Between a laser engraver's work bay and its electronics stands a wall, 1,500 a year, that also braces the hollow rail carrying the lid hinges; y runs back from the case's front, z up from the bench. It meets the floor at z 21, end walls at y 1 and 499, a bulkhead at y 397 with a shelf's underside at z 148 behind it, and the rail's inside from y 352 to 397, while a ledge on the front wall reaches back to y 16 at z 204 to 205, lids hang 14 mm below a top that rises 5 degrees from z 235, and their hinge needs y 330 to 352 free above z 236. A hand on an open lid can pull the hinge, at z 258, forward with 1.1 kN; a stray beam may strike at z 195, a key must reach belt screws at z 155 on a gantry that parks anywhere from y 123 to 327, cables cross at y 90, z 50 and y 440, z 110, and a controller bracket takes M4 screws at y 213, z 104 and 166.

Bracing the rail decides the outline. The sheet steps down round the hinge, then rises inside the rail as a neck 45 mm long. If the neck took all 1.1 kN, 22 mm below the hinge, it would see 1,100 x 22 / (45² / 6) = 72 MPa, which 1 mm DC01 carries.

The wall is laser-cut, with four 15 mm flanges bent to one side. Three are welded to floor, front and rear wall. The fourth stiffens the free top edge, 18 mm below the case's top and so 4 mm clear of the lids.

A 50 mm port at y 258, z 162 lets a key reach the belt screws once the gantry is parked there. Its top is at z 187, so a stray beam at z 195 meets solid steel. Left open, though, the port would let a slim hand or a long workpiece through to the 230 V wiring, as the work lid lifts without a tool while the mains stays on. A steel snap-in plug for a 50 mm hole therefore closes it. Its rim lies on the work bay's side, where a push only seats it and the gantry, at the port's height, passes 23 mm from the wall. It is pressed in once the lid over the electronics is hung, because a pivot screw of that lid is passed through the port, and is prised out with a screwdriver only to tension the belt, with the machine unplugged.

Cables pass through two 20 mm holes for grommets. The bracket's holes are 5.4 mm, for M4 clinch nuts, because the sheet is too thin to tap.

The model, in build123d:

```python
"""Divider. The wall between work bay and electronics bay; it braces the rail behind the hinge block. The X belt is tensioned through its port."""

from math import cos, radians, sin, tan
from build123d import *

X, Y, Z = Vector(1, 0, 0), Vector(0, 1, 0), Vector(0, 0, 1)
CLINCH_HOLE = 5.4
T = 1
DEPTH = 500
FOOT_H = 20
FLOOR = FOOT_H + T
LEDGE_Z, LEDGE_W, BROW_Z = 205, 16, 235
SLOPE, REAR_SLOPE, RIDGE_Y = 5, 4, 380
LAP = 15
BULKHEAD_Y = 398
SHELF_Z = 149
RAIL_LIP_Z = 237
RAIL_LEAN = 10  # the rail's front leans forward, its foot set back out of the way of the lids' rear edges
DIVIDER_X, DIVIDER_DROP = 530, 18
PORT, PORT_D = (258, 162), 50  # closed by a steel snap-in plug, pressed in from the work bay
HINGE_Y = 338.5
HINGE_DROP = 7
LID_OPEN = 105
BRACKET_SCREWS = [(213, 104), (213, 166)]
GROMMET_HOLE = 20
DIVIDER_GROMMETS = [(90, 50), (440, 110)]


def top(y):
    """Height of the case's top at y."""
    return BROW_Z + min(y, RIDGE_Y) * tan(radians(SLOPE)) - max(y - RIDGE_Y, 0) * tan(radians(REAR_SLOPE))


HINGE_Z = top(HINGE_Y) - HINGE_DROP / cos(radians(SLOPE))
LID_SHUT = Location((0, HINGE_Y, HINGE_Z), (SLOPE, 0, 0))


def rail_front():
    """The rail's front corner stands where its rounded edge stops the open lids."""
    angle, edge = radians(LID_OPEN), 2 * T
    centre = (HINGE_DROP + edge + 0.02 - (HINGE_DROP - edge) * cos(angle)) / sin(angle)
    return (LID_SHUT * Pos(0, centre - edge * tan(radians(90 - SLOPE + RAIL_LEAN) / 2), HINGE_DROP)).position.Y


RAIL_Y = rail_front()
RAIL_FACE = [(RAIL_Y + (top(RAIL_Y) - RAIL_LIP_Z) * tan(radians(RAIL_LEAN)), RAIL_LIP_Z), (RAIL_Y, top(RAIL_Y))]


def parallel(line, t):
    """The line that runs t to the left of a line of points."""
    points = [Vector(*p) for p in line]
    sides = [Z.cross(b - a).normalized() for a, b in zip(points, points[1:])]
    sides = [sides[0], *((a + b) / (1 + a.dot(b)) for a, b in zip(sides, sides[1:])), sides[-1]]
    return [((p + side * t).X, (p + side * t).Y) for p, side in zip(points, sides)]


def strip(plane, line, t=T, radii=None):
    """The section of bent sheet. The metal lies left of the line (right of it, if t is negative); radii are inside ones."""
    points = [Vector(*p) for p in line]
    outside = [(b - a).cross(c - b).Z * t > 0 for a, b, c in zip(points, points[1:], points[2:])]
    radii, other = radii or [abs(t)] * len(outside), parallel(line, t)
    with BuildSketch(plane) as section:
        with BuildLine():
            FilletPolyline(*line, radius=[r + abs(t) * out for r, out in zip(radii, outside)])
            FilletPolyline(*other, radius=[r + abs(t) * (not out) for r, out in zip(radii, outside)])
            Line(line[0], other[0])
            Line(line[-1], other[-1])
        make_face()
    return section.sketch


def flat(plane, outline, t=T, radius=0):
    """Flat stock of an outline, from the plane along its normal."""
    with BuildSketch(plane) as blank:
        Polygon(*outline, align=None)
        if radius:
            fillet(blank.vertices(), radius)
    extrude(blank.sketch, amount=t, dir=plane.z_dir)


def flange(a, b, out, up, leg, t=T, reliefs=(True, True)):
    """Bends a flange from the sheet. a to b is the outer corner line; the sheet runs toward it along out, the flange leaves along up."""
    a, b = Vector(a), Vector(b)
    along, span = (b - a).normalized(), (b - a).length
    face = Plane(origin=a - up * 0.01, x_dir=along, z_dir=up)
    inward = -face.y_dir.dot(out)
    with BuildSketch(face) as room:
        with Locations((span / 2, 0)):
            Rectangle(span, 4 * t + 0.2)
        with Locations(*[(x, inward * t) for x, cut in zip((-t / 2, span + t / 2), reliefs) if cut] or [(span / 2, 0)]):
            if any(reliefs):
                SlotOverall(4.4 * t, t, rotation=90)
    extrude(room.sketch, amount=t + 0.02, dir=up, mode=Mode.SUBTRACT)
    section = Plane(origin=a, x_dir=out, z_dir=out.cross(up))
    extrude(strip(section, [(-3.5 * t, 0), (0, 0), (0, leg)], t), amount=span, dir=along)


def holes(plane, spots, d, depth=T):
    """Round holes through the sheet that lies on a plane."""
    with Locations(plane), Locations(*spots):
        Hole(d / 2, depth + 0.01)


def side(x):
    """The plane at x, in (y, z)."""
    return Plane.YZ.offset(x)


edge = [(y, top(y) - DIVIDER_DROP) for y in (LEDGE_W + 20, RAIL_Y - 20)]
front, rear, under = LEDGE_Z - 7, SHELF_Z - 6, RAIL_LIP_Z - 1
foot = RAIL_FACE[0][0] + T
brace = [(foot, under), *[(y, top(y) - T / cos(radians(SLOPE))) for y in (foot, RIDGE_Y, BULKHEAD_Y - 3)], (BULKHEAD_Y - T, top(BULKHEAD_Y) - 3)]
outline = [(4, FLOOR + 3), (4, front + 2), (edge[0][0] - 18, front + 2), (edge[0][0] - 18, edge[0][1] - 4), (edge[0][0], edge[0][1] - 3),
    (edge[1][0], edge[1][1] - 3),
           (edge[1][0] + 4, under), *brace, (BULKHEAD_Y - T, SHELF_Z - T), (DEPTH - 4, SHELF_Z - T), (DEPTH - 4, FLOOR + 3)]
with BuildPart() as divider:
    flat(side(DIVIDER_X), outline)
    flange((DIVIDER_X, 5, FLOOR), (DIVIDER_X, DEPTH - 5, FLOOR), -Z, X, LAP, reliefs=(False, False))
    flange((DIVIDER_X, T, FLOOR + 4), (DIVIDER_X, T, front), -Y, X, LAP, reliefs=(False, False))
    flange((DIVIDER_X, DEPTH - T, FLOOR + 4), (DIVIDER_X, DEPTH - T, rear), Y, X, LAP, reliefs=(False, False))
    flange(*[(DIVIDER_X, y, top(y) - DIVIDER_DROP) for y in (edge[0][0] + 2, edge[1][0] - 2)], Plane(LID_SHUT).z_dir, X, LAP,
        reliefs=(False, False))
    holes(side(DIVIDER_X), [PORT], PORT_D)
    holes(side(DIVIDER_X), BRACKET_SCREWS, CLINCH_HOLE)
    holes(side(DIVIDER_X), DIVIDER_GROMMETS, GROMMET_HOLE)

result = divider.part
```
